Two rubber lips seal the brush housing of a sweeping robot toward the floor. I need the piece that holds a lip flat against the housing's wall along its whole length, so that it neither bulges nor tears at its fixings.

The lip is 343 mm long and 1.5 mm thick. The wall behind it is 3 mm aluminium with four M3 threads in a row, 100 mm apart and centred on the lip. The lip's top edge is 6 mm above that row. The front lip is slit into flaps, and the slits begin 11 mm below the row; the flaps have to fold freely. End plates stand 344 mm apart. The piece is brushed by grit and wet now and then. There are two lips per robot, with 200 robots a year, and I'd like the same piece for both.

Screw heads alone would hold the rubber at four points, and it would gape between them. A flat strip spreads the clamping over the length.

It is 340 mm long, which leaves 2 mm to each end plate, and reaches 20 mm past the last screws. At 12 mm wide it comes level with the lip's top edge and ends 5 mm above the slits, so the flaps stay free.

I choose 1.5 mm stainless 304 sheet, because grit would soon wear through a coating and the floor may be wet. With 1.5 mm of rubber and the 3 mm wall, an M3 × 6 screw just fills the thread.

The strip is laser-cut with its four 3.4 mm holes and needs no bend. The corners are rounded to 2 mm for the hands that change the lip. Nothing tells front from rear, so one piece serves both.

The part in CadQuery (millimetres):

```python
"""Lip strip."""

import cadquery as cq

CLEAR = {3: 3.4, 4: 4.5, 5: 5.5, 6: 6.6, 8: 9}
CHEEK_X = 172
LIP_PITCH = 100
STRIP_H = 12
STRIP_T = 1.5
LIP_XS = [(k - 1.5) * LIP_PITCH for k in range(4)]

strip = (
    cq.Workplane("XY")
    .rect(2 * CHEEK_X - 4, STRIP_H)
    .extrude(STRIP_T)
    .edges("|Z")
    .fillet(2)
    .faces(">Z")
    .workplane(origin=(0, 0, STRIP_T))
    .pushPoints([(x, 0) for x in LIP_XS])
    .hole(CLEAR[3])
)

result = strip
```
